This block holds a folding drone arm to the hub, takes 36.5 N m of lift and lets the arm swing 90° down; 1,500 a year, outdoors. From a point on the arm's axis above the hinge, two hub plates lie 19 mm above and below, with M3 screws 16 and 24.5 mm inboard and 15.5 mm either side, the lower plate 3 mm thick and ending 11.3 mm inboard; the arm's root is 28 mm wide with a 14.5 mm radius crown, a flat heel 6 mm inboard, a 6 mm pin 15.5 mm below the axis, and a 1.5 mm rubber washer on each flank to be squeezed to 1.2. An M6 lock screw comes down over the pin, its head seated 31 mm up, with an O-ring of 1.5 mm cord on its 4.7 mm waist and a 1.5 mm spring pin crossing 3.2 mm beside its axis, 27.7 mm up; three leads pass inboard in a bush for a 24 mm hole.

Lift presses the arm's heel inboard above the pin, so the block needs a stiff back wall and two cheeks. I mill it from 6061-T6. The wall is 22 mm deep, bored 24 mm for the leads' bush and tapped M3 from both faces.

If the heel's pressure centres on the arm's axis, the pin pulls with 36.5 / 0.0155 = 2.4 kN. Round bosses widen the block to 46 mm at the pin, so each cheek bears on 7.8 mm: about 25 MPa.

The cheeks stand 30.4 mm apart, which squeezes the washers to 1.2 mm, and a 0.5 mm lead-in lets them enter. The wall's lip reaches 10 mm below the pin, past the lower plate, to stop the folded arm.

A boss on the bridge gives the lock 10.7 mm of thread under a 7.1 mm pocket for the O-ring. One side of the boss is square, so the spring pin's drill starts and ends on a flat.

The part in OpenSCAD (millimetres):

```openscad
// Root fork.

$fn = 96;
eps = 0.01;

PIVOT_Z = -15.5;
LEAD_IN = 0.5;  // chamfers at the mouth of each seat
EASE = 0.3;     // and of small holes
HUB_GAP = 38;
SLEEVE_W = 28;
HEEL = 6;
PIN_HOLE = 6;
WASHER_SET = 1.2;
FORK_W = 41;
FORK_BACK = -28;
FORK_BORE = 24;
FORK_GAP = SLEEVE_W + 2 * WASHER_SET;
ARCH_RISE = 0.6;
BRIDGE_Z = 21;
BRIDGE_CORNER = 6;
STOP_BACK = -11;
STOP_DROP = 10;  // the stop wall reaches down past the bottom plate's edge, for the folded arm
PIN_L = 46;
PIN_BOSS = 10;
FORK_SCREWS = [for (x = [-24.5, -16], y = [-15.5, 15.5]) [x, y]];
FORK_THREAD = 8;
LOCK_BOSS_D = 10;
LOCK_SEAT = 31;
LOCK_M = 6;
KEEPER_D = 1.5;
KEEPER_Y = 3.2;
KEEPER_Z = 27.7;
KEEPER_CORNER = 0.5;  // the boss is square on the spring pin's side, so that its drill starts and ends on a flat
RING_SEAT_D = 7.1;
RING_SEAT_H = 4.5;

// Where a line from a point touches the circle about the origin, anticlockwise from the point.
function tangent(r, x, y) =
    let (a = atan2(y, x) + acos(r / norm([x, y])))
    [r * cos(a), r * sin(a)];

// A hole down from the origin, open at the top.
module bore(d, depth) {
    translate([0, 0, -depth])
        cylinder(d = d, h = depth + eps);
}

// The chamfer at the mouth of such a hole.
module lead_in(d, size = LEAD_IN) {
    translate([0, 0, -size])
        cylinder(r1 = d / 2, r2 = d / 2 + size + eps, h = size + eps);
}

// In x and z: the block between the plates, and the stop's lip with its gusset.
module fork_side() {
    translate([FORK_BACK, -HUB_GAP / 2])
        square([-HEEL - FORK_BACK, HUB_GAP]);
    translate([0, PIVOT_Z])
        polygon([
            [0, 0],
            [STOP_BACK, 0],
            [STOP_BACK, -STOP_DROP],
            [-HEEL, -STOP_DROP],
            tangent(HEEL, -HEEL, -STOP_DROP)
        ]);
}

// In x and z: the cheek round the pivot, running up past the bridge.
module cheek_side() {
    translate([0, PIVOT_Z]) {
        circle(HEEL);
        translate([-HEEL, 0])
            square([2 * HEEL, BRIDGE_Z - PIVOT_Z + 1]);
    }
}

// In y and z: the room for the socket.
module fork_arch(wider = 0) {
    r = FORK_GAP / 2 + wider;
    translate([0, ARCH_RISE]) {
        circle(r);
        translate([-r, -HUB_GAP])
            square([2 * r, HUB_GAP]);
    }
}

// In y and z: the bridge, with its rounded shoulders.
module bridge_front() {
    hull() {
        for (s = [-1, 1])
            translate([s * (FORK_W / 2 - BRIDGE_CORNER), BRIDGE_Z - BRIDGE_CORNER])
                circle(BRIDGE_CORNER);
        translate([-FORK_W / 2, -HUB_GAP])
            square([FORK_W, HUB_GAP]);
    }
}

// In x and y: round, with two flats on the spring pin's side.
module lock_boss() {
    hull() {
        circle(d = LOCK_BOSS_D);
        for (s = [-1, 1])
            translate([s * (LOCK_BOSS_D / 2 - KEEPER_CORNER), LOCK_BOSS_D / 2 - KEEPER_CORNER])
                circle(KEEPER_CORNER);
    }
}

// A profile in y and z, extruded along x from a given place.
module along_x(x, length) {
    translate([x, 0, 0])
        rotate([90, 0, 90])
            linear_extrude(length)
                children();
}

difference() {
    union() {
        rotate([90, 0, 0])
            linear_extrude(FORK_W, center = true)
                fork_side();
        intersection() {
            rotate([90, 0, 0])
                linear_extrude(FORK_W + 2, center = true)
                    cheek_side();
            along_x(-HEEL - 1, 2 * HEEL + 2)
                bridge_front();
        }
        translate([0, 0, PIVOT_Z])
            rotate([90, 0, 0])
                cylinder(d = PIN_BOSS, h = PIN_L, center = true);
        translate([0, 0, BRIDGE_Z - eps])
            linear_extrude(LOCK_SEAT - BRIDGE_Z + eps)
                lock_boss();
    }

    along_x(-HEEL, 2 * HEEL + eps)
        fork_arch();

    // lead-in for the friction washers
    hull() {
        along_x(HEEL - LEAD_IN, eps)
            fork_arch();
        along_x(HEEL, eps)
            fork_arch(LEAD_IN);
    }

    translate([FORK_BACK - eps, 0, 0])
        rotate([0, 90, 0])
            cylinder(d = FORK_BORE, h = -HEEL - FORK_BACK + 2 * eps);

    translate([0, 0, PIVOT_Z])
        rotate([90, 0, 0])
            cylinder(d = PIN_HOLE, h = PIN_L + 2, center = true);

    translate([0, 0, LOCK_SEAT]) {
        bore(LOCK_M, LOCK_SEAT);
        bore(RING_SEAT_D, RING_SEAT_H);
        lead_in(RING_SEAT_D, EASE);
    }

    translate([0, KEEPER_Y, KEEPER_Z])
        rotate([0, 90, 0])
            cylinder(d = KEEPER_D, h = 2 * HEEL, center = true);

    for (side = [-1, 1]) {
        translate([0, side * PIN_L / 2, PIVOT_Z])
            rotate([-side * 90, 0, 0])
                lead_in(PIN_HOLE, EASE);
        for (p = FORK_SCREWS)
            translate([p[0], p[1], side * HUB_GAP / 2])
                rotate([side > 0 ? 0 : 180, 0, 0])
                    bore(3, FORK_THREAD);
    }
}
```
